Each arm of a drone ends in a navigation lamp. Design its cover, which also closes the arm.

Datum: the centre of the arm's end face; y up, z outward.

- The end face is a ring of 46 mm outside diameter, with a rib below it down to y = -30. A slit 1.5 mm wide, at x = 0, splits the rib and the ring's lower wall.
- Two M3 threads in that rib, at (±4.5, -26.5), are there for fixing.
- The lamp's board is 42 mm across and 1.6 mm thick, with a flat at y = -20. The cover must hold it the right way round, with its back level with the end face. A sponge ring presses on it from behind.
- Light must be seen from the side as well as from the end.
- Rain, sun, knocks in transport.
- 1,200 a year.

Clear, tough and 1,200 a year: that points to injection-moulded polycarbonate, in a UV-stabilised grade for the sun. The mould opens along z, so there are no undercuts and the side walls have 1.5 degrees of draft outside and 2 degrees inside.

The cap is 46 mm across at its foot and 14 mm long, with a 2 mm end wall. The board drops into a seat 1.7 mm deep with a matching flat, and the sponge behind then holds it there without screws.

A tab 20 mm wide and 3 mm thick runs down to y = -35 and carries two 3.4 mm holes. It keeps the screws out of the light. An edge radius of 0.8 mm where the cap meets the tab spares polycarbonate a sharp notch.

Twelve flutes, 0.5 mm deep, run up the side and spread the light. They start about 4 mm from the foot, so the sealing edge stays round.

That edge is bedded on the end face in a neutral-cure silicone sealant that suits polycarbonate, and the sealant fills the mouth of the slit too. Both screws sit below the cap and the sponge pushes it outward, so the top of the cap must be held down until the sealant has set.

The part in OpenSCAD (millimetres):

```openscad
// Lamp lens.

$fn = 96;

CLEAR_3 = 3.4;
BARREL_D = 46;
BOARD_THICK = 1.6;
LENS_LENGTH = 14;
LENS_WALL = 2;
LENS_DRAFT = 1.5;
LENS_TAB = [20, 35, 3];  // width, reach, thickness
LENS_HOLES = [[-4.5, -26.5], [4.5, -26.5]];
LENS_FLUTES = 12;
LENS_FLUTE = [2.4, 0.5, 5];  // diameter, depth, height of the foot
LENS_RING = [31, 2.4, 0.3];  // ring diameter, cove diameter, depth
LAMP_BOARD_D = 42;
LAMP_FLAT = 20;

eps = 0.01;

// z runs outward from the barrel's end, and y up
r = BARREL_D / 2;
lean = tan(LENS_DRAFT);
seat = BOARD_THICK + 0.1;
width = LENS_TAB[0];
reach = LENS_TAB[1];
thick = LENS_TAB[2];
inside = LAMP_FLAT + 0.1;
tab_fillet = 0.8;
ring = LENS_RING[0];
cove = LENS_RING[1];
sunk = LENS_RING[2];
flute = LENS_FLUTE[0];
deep = LENS_FLUTE[1];
foot = LENS_FLUTE[2];

// Half the section of a cone with a rounded top edge; its side runs on down to z0
module cup_profile(r1, r2, h, rounding, z0 = 0) {
    low = 2 * r1 - r2;
    intersection() {
        translate([0, z0]) square([2 * r1, h - z0 + 1]);
        offset(r = rounding) offset(delta = -rounding)
            polygon([[-low, -h], [low, -h], [r2, h], [-r2, h]]);
    }
}

module lens_profile() {
    difference() {
        cup_profile(r, r - LENS_LENGTH * lean, LENS_LENGTH, 3);
        translate([-eps, 0])
            square([2 * eps, LENS_LENGTH - LENS_WALL]);
        cup_profile(inside + seat * lean, inside - LENS_LENGTH * lean,
                    LENS_LENGTH - LENS_WALL, 1.2, -eps);
        translate([ring / 2, LENS_LENGTH + cove / 2 - sunk]) circle(d = cove);
    }
}

module tab_outline() {
    difference() {
        offset(r = 6) offset(delta = -6)
            translate([-width / 2, -reach]) square([width, reach]);
        for (p = LENS_HOLES)
            translate(p) circle(d = CLEAR_3, $fn = 48);
    }
}

// The tab, with the fillet between its face and the lens's side
module tab() {
    z = thick + tab_fillet;
    x = r - z * lean + tab_fillet / cos(LENS_DRAFT) - eps;
    far = reach + width / 2;
    steps = 8;
    arc = [for (i = [0:steps])
        let (a = 270 - i * (90 - LENS_DRAFT) / steps)
        [x + tab_fillet * cos(a), z + tab_fillet * sin(a)]];
    intersection() {
        rotate([0, 0, 240])
            rotate_extrude(angle = 60)
                polygon(concat(
                    [[r - 1, 0], [far, 0], [far, thick]],
                    arc,
                    [[r - 1, arc[steps][1]]]
                ));
        translate([0, 0, -1])
            linear_extrude(thick + 3) tab_outline();
    }
}

module board_seat() {
    board_r = LAMP_BOARD_D / 2 + 0.2;
    flat = LAMP_FLAT + 0.2;
    intersection() {
        translate([0, 0, -eps])
            cylinder(r1 = board_r + eps * lean, r2 = board_r - seat * lean, h = seat + eps);
        rotate([90, 0, 90])
            linear_extrude(2 * BARREL_D, center = true)
                polygon([
                    [-flat - eps * lean, -1 * eps],
                    [BARREL_D, -1 * eps],
                    [BARREL_D, seat + 1],
                    [-flat + (seat + 1) * lean, seat + 1]
                ]);
    }
}

// The half of a round-ended rod that faces the lens
module flute_cutter() {
    rounding = flute / 2 - 0.1;
    rotate([0, 0, 90])
        rotate_extrude(angle = 180)
            intersection() {
                square([flute, LENS_LENGTH]);
                offset(r = rounding) offset(delta = -rounding)
                    translate([-flute / 2, 0]) square([flute, 2 * LENS_LENGTH]);
            }
}

difference() {
    rotate_extrude() lens_profile($fn = 32);

    // the board's seat
    board_seat();

    for (i = [0:LENS_FLUTES - 1])
        rotate([0, 0, i * 360 / LENS_FLUTES])
            translate([r - foot * lean - deep + flute / 2, 0, foot - flute / 2])
                rotate([0, -LENS_DRAFT, 0])
                    flute_cutter($fn = 24);
}

tab();
```
